In a drawing robot a small servo raises and lowers a marker by turning this part under a lever. Origin on the servo's axis, mm; x along it toward the servo, y forward, z up.
- Servo output: 21-tooth spline, 4.8 across, from x −2.7 to 0.5, where the case begins; 2.2 mm screw hole in its end.
- The lever is acetal, from x −4.1 to −1.3, with its pivot 19.7 ahead and 4 below. Raised, its flat underside lies at z 7.2. Its pad, 46.9 from the pivot, must then fall at least 5.5.
- The servo turns 120°. The part is fitted on the nearest tooth.
- Running load 1.25 N. A child pushing a marker in brings 24 N while raised, and must not turn the servo.
- 40,000 a year.

The push while raised settles the profile. Over 20° to each side of the top the surface is an arc about the servo's own axis, radius 7.2 mm, so the lever's force passes through the axis and makes no turning moment beyond friction.

The same dwell absorbs the fitting error. A tooth is 17.1°, so the cam may sit 8.6° off and the lever still lies at full height. The cam then falls by 3 mm, which becomes 3 × 46.9 / 19.7 = 7.1 mm at the pad. As the lever tilts 9° the same way, that takes 20 + 90 + 9 = 119° of the 120° turn. A cam that sits 8.6° short still lowers the pad by about 6.3 mm, more than the 5.5 needed.

I mould it in nylon, which runs well on acetal without grease. The core forms the spline socket. A 2.1 mm floor beyond the spline's tip takes the screw, and a 2.8 mm hole of the same depth cores out the lobe's outer end to lessen the sink in the running face. Any deeper, it would leave only 0.4 mm of wall to the socket. From x −2.7 to 0.3 the lobe therefore stays solid, 4.8 mm from socket to running face, and half of the lever's track may still sink. I measure the dwell's radius there on the first mouldings, and lengthen the packing time if it is low.

The part in build123d (millimetres):

```python
"""Lift cam."""

import math
from collections import namedtuple
from functools import cache
from build123d import *

GAP = 0.2
DRAFT, RIB_DRAFT = 1, 0.6
Screw = namedtuple("Screw", "d length pilot clear boss well")
SMALL = Screw(2.2, 6.5, 1.7, 2.5, 4.6, 5)
SERVO_CAP = 26.7
SPLINE_D = 4.8
SPLINE_L = 3.2
SPLINE_TEETH = 21
SERVO_X = 27.2
CAM_BASE = 4.2
CAM_THROW = 3
CAM_DWELL = 20
CAM_SEAT = -4.8


def slope(angle):
    return math.tan(math.radians(angle))


def polar(r, angle, centre=(0, 0)):
    return centre[0] + r * math.cos(math.radians(angle)), centre[1] + r * math.sin(math.radians(angle))


SPLINE_TIP = SERVO_X - SERVO_CAP - SPLINE_L
BASE = (Align.CENTER, Align.CENTER, Align.MIN)


def across(axis, at):
    """The plane square to an axis. Places on it are (y, z), (x, z) or (x, y)."""
    return {"x": Plane.YZ.offset(at), "y": Plane.XZ.offset(-at), "z": Plane.XY.offset(at)}[axis]


def boss(places, root, tip, d, axis="z", draft=RIB_DRAFT, mode=Mode.ADD):
    """Round bosses that narrow from root to tip, where they are d across."""
    way = Vector([math.copysign(axis == name, tip - root) for name in "xyz"])
    length = abs(tip - root)
    with Locations(*[Plane(across(axis, root).from_local_coords(place), z_dir=way).location for place in places]):
        if draft:
            Cone(d / 2 + length * slope(draft), d / 2, length, align=BASE, mode=mode)
        else:
            Cylinder(d / 2, length, align=BASE, mode=mode)


def bore(places, mouth, floor, d, axis="z", draft=0):
    """Round holes, d across at their floor."""
    boss(places, mouth, floor, d, axis, draft, Mode.SUBTRACT)


def plate(points, start, end, axis="z", mode=Mode.ADD):
    """A polygon drawn across the axis, from start to end."""
    with BuildSketch(across(axis, start)) as outline:
        add(Face(Wire.make_polygon(points)))
    extrude(outline.sketch, end - start, dir=[axis == name for name in "xyz"], mode=mode)


def serration(d, turn):
    """The teeth of the SG90's output."""
    return [polar(d / 2 - 0.25 * (k % 2), turn + 180 * k / SPLINE_TEETH) for k in range(2 * SPLINE_TEETH)]


@cache
def make_lift_cam():
    """About the servo's axis, with its dwell up.."""
    face = SPLINE_TIP + SPLINE_L - GAP
    with BuildPart() as cam:
        with BuildSketch(across("x", CAM_SEAT)):
            with BuildLine():
                arc = CenterArc((0, 0), CAM_THROW, 90 - CAM_DWELL, 2 * CAM_DWELL)
                Polyline(arc @ 1, (0, 0), arc @ 0)
            make_face()
            offset(amount=CAM_BASE)
        extrude(amount=face - CAM_SEAT)
        bore([(0, CAM_BASE)], CAM_SEAT, SPLINE_TIP, 2.8, "x", DRAFT)  # cores out the lobe
        plate(serration(SPLINE_D + 0.04, 90), SPLINE_TIP, face, "x", Mode.SUBTRACT)
        bore([(0, 0)], face, face - 0.5, SPLINE_D - 0.5, "x", draft=45)
        bore([(0, 0)], SPLINE_TIP, CAM_SEAT, SMALL.clear, "x")
    return cam.part


result = make_lift_cam()
```
